This is the body of a 50 mm robot joint: it holds the motor and front shaft bearing and carries the gear. Heights run forward from its rear face.

- Stator: 38 mm across, from 7 to 17; coils reach 20.6, within 33 mm diameter. It loads the body with 0.19 N m.
- Bearing 13 × 5: from 24 to 29, pushed forward. An 8 mm hub turns ahead of it, widening to 15.6 at 34.
- Gear flange: bears at 24, bore 35, sealed by a 38 × 1 O-ring; needs 0.1 of float. Its diaphragm starts at 26.2, its 19.7 bore sleeve runs on forward.
- On a 44.5 circle in front: M2 screw places at 30° + 60°k, two of the six in use, with screws reaching 6.1 deep; 3.5 × 1.3 screw heads protrude from the flange at 15° + 60°k.
- On a 42.5 circle behind: M2 at 22.5° + 90°k, 5 deep; M2 at 55, 135, 225 and 315°, 3.2 deep; a 2.5 dowel at 0°.
- Rear plate spigot: 38.02 × 1.2.

Motor heat leaves through the skin. 1,500 a year.

Three coaxial seats and a path for heat point to 6061-T6, turned from bar in two chuckings, drilled from both ends and anodised black with the seats masked.

The stator bore is 38.04, which leaves 0.02 all round for adhesive, and ends at a 0.5 mm shoulder at 17. The same bore centres the rear plate. The bearing sits in a 17 mm boss that reaches into the gear sleeve, with 1.35 mm of air around it. A 1 mm lip with an 11 mm opening takes the bearing's forward push and clears the hub.

The gear's spigot is 34.9 across for its 0.1 of float, and 1.6 high, so it stays 0.6 under the diaphragm. Pockets 3.8 wide and 1.8 deep swallow the screw heads and set the gear's angle.

The wall at the stator is 6 mm, which leaves 1.2 mm between the rear threads and the bore. Three round grooves, 0.9 deep, add about a tenth to the skin's area.

CAD program (CadQuery, mm):

```python
"""Housing."""

import math
import cadquery as cq

BODY_D = 50
HOUSING_H = 24
EDGE = 0.3
LEAD_IN = 0.5
PILOT_PLAY = 0.02
GEAR_FLOAT = 0.1  # on the housing's spigot, so that the reducer can centre itself on the running wave generator
BOND_GAP = 0.04
SLIP = 0.01
M2 = 2
M2_PITCH = 0.4
M2_MOUTH = 2.4
PAN_BORE_D = 3.8
DRILL_POINT = 140
BOLT_CIRCLE = 44.5
MOUNT_ANGLES = [60 * k for k in range(6)]
NOTCH_ANGLES = [a + 30 for a in MOUNT_ANGLES]
RETAINER_ANGLES = [a + 15 for a in MOUNT_ANGLES]
RETAINER_POCKET = 1.8
FLANGE_BORE = 35
GROOVES, GROOVE_W, GROOVE_DEPTH, GROOVE_PITCH = 3, 2.5, 0.9, 4.8
GROOVE_LEVELS = [HOUSING_H / 2 + GROOVE_PITCH * (k - (GROOVES - 1) / 2) for k in range(GROOVES)]
FRONT_D = 13
BEARING_W = 5
FRONT_WALL, SPIGOT_H, BOSS_D, LIP_T, LIP_D = 2, 1.6, 17, 1, 11
FRONT_THREAD, FRONT_DRILL = 7, 8.2
REAR_CIRCLE, REAR_THREAD, REAR_DRILL = 42.5, 5.8, 7
PLATE_SCREW_ANGLES = [22.5 + 90 * k for k in range(4)]
CAP_KEY = 10  # one screw and its lug stand so far out of step, and the cap goes on one way only
CAP_SCREW_ANGLES = [45 + CAP_KEY, 135, 225, 315]
DOWEL_ANGLE = 0
DOWEL_D = 2.5
DOWEL_DRILL = 4.5
DOWEL_HOLE_D = DOWEL_D + PILOT_PLAY
DOWEL_MOUTH = DOWEL_D + 0.3
STATOR_D = 38
STACK = 10
STATOR_SHOULDER = 0.5
STATOR_SEAT_D = STATOR_D + BOND_GAP
STATOR_SEAT_H = (HOUSING_H + STACK) / 2


def polar(circle, angle):
    """x, y on a circle of that diameter."""
    return circle / 2 * math.cos(math.radians(angle)), circle / 2 * math.sin(math.radians(angle))


def spots(circle, angles, z=0, up=True):
    """Places on a bolt circle, on a face that looks up or down."""
    return [cq.Location((*polar(circle, a), z), (1, 0, 0), 0 if up else 180) for a in angles]


def chamfered(corners):
    """A half section's (diameter, z) points, from corners (diameter, z) and (diameter, z, chamfer)."""
    points = []
    for k, (d, z, *size) in enumerate(corners):
        for other in (corners[k - 1], corners[(k + 1) % len(corners)]) if size else ():
            share = size[0] / math.hypot((other[0] - d) / 2, other[1] - z)
            points.append((d + (other[0] - d) * share, z + (other[1] - z) * share))
        points += [] if size else [(d, z)]
    return points


def round_piece(corners):
    """The round piece that a half section gives."""
    points = [(d / 2, z) for d, z in chamfered(corners)]
    return cq.Workplane("XZ").polyline(points).close().revolve(360, (0, 0, 0), (0, 1, 0))


def tapped_holes(body, places, d, pitch, mouth, thread, drilled):
    """The body with blind tapped holes: chamfered mouth, thread, tap drill and its point."""
    core = d - pitch
    point = core / 2 / math.tan(math.radians(DRILL_POINT / 2))
    tool = round_piece([(0, 0), (mouth, 0), (d, (d - mouth) / 2), (d, -thread), (core, -thread), (core, -drilled), (0, -drilled - point)]).val()
    for place in places:
        body = body.cut(cq.Workplane(obj=tool.moved(place)))
    return body


WINDING_ROOM_D = STATOR_D - 2 * STATOR_SHOULDER
BOSS_TOP = HOUSING_H + BEARING_W + LIP_T
SPIGOT_D = FLANGE_BORE - GEAR_FLOAT
HOUSING_SECTION = [
    (STATOR_SEAT_D, 0, LEAD_IN), (BODY_D, 0, 0.2), (BODY_D, HOUSING_H, LEAD_IN), (SPIGOT_D, HOUSING_H), (SPIGOT_D, HOUSING_H + SPIGOT_H, EDGE),
    (BOSS_D, HOUSING_H + SPIGOT_H), (BOSS_D, BOSS_TOP, LEAD_IN), (LIP_D, BOSS_TOP), (LIP_D, BOSS_TOP - LIP_T), (FRONT_D + SLIP, BOSS_TOP - LIP_T), (FRONT_D + SLIP, HOUSING_H - FRONT_WALL, LEAD_IN),
    (WINDING_ROOM_D, HOUSING_H - FRONT_WALL), (WINDING_ROOM_D, STATOR_SEAT_H), (STATOR_SEAT_D, STATOR_SEAT_H)]

housing = round_piece(HOUSING_SECTION)
for z in GROOVE_LEVELS:
    groove = (
        cq.Workplane("XZ")
        .moveTo(BODY_D / 2, z - GROOVE_W / 2)
        .threePointArc((BODY_D / 2 - GROOVE_DEPTH, z), (BODY_D / 2, z + GROOVE_W / 2))
        .lineTo(BODY_D / 2 + 1, z)
        .close()
        .revolve(360, (0, 0, 0), (0, 1, 0))
    )
    housing = housing.cut(groove)
housing = tapped_holes(housing, spots(BOLT_CIRCLE, NOTCH_ANGLES, HOUSING_H), M2, M2_PITCH, M2_MOUTH, FRONT_THREAD, FRONT_DRILL)
housing = (  # the retaining screws' heads lie here and clock the gear
    housing.copyWorkplane(cq.Workplane("XY", origin=(0, 0, HOUSING_H)))
    .pushPoints([polar(BOLT_CIRCLE, a) for a in RETAINER_ANGLES])
    .hole(PAN_BORE_D, RETAINER_POCKET)
)
housing = tapped_holes(housing, spots(REAR_CIRCLE, PLATE_SCREW_ANGLES + CAP_SCREW_ANGLES, up=False), M2, M2_PITCH, M2_MOUTH, REAR_THREAD, REAR_DRILL)
dowel_plane = cq.Plane(origin=(*polar(REAR_CIRCLE, DOWEL_ANGLE), 0), xDir=(1, 0, 0), normal=(0, 0, -1))
housing = (
    housing.copyWorkplane(cq.Workplane(dowel_plane))
    .pushPoints([(0, 0)])
    .cskHole(DOWEL_HOLE_D, DOWEL_MOUTH, 90, DOWEL_DRILL)
)

result = housing
```
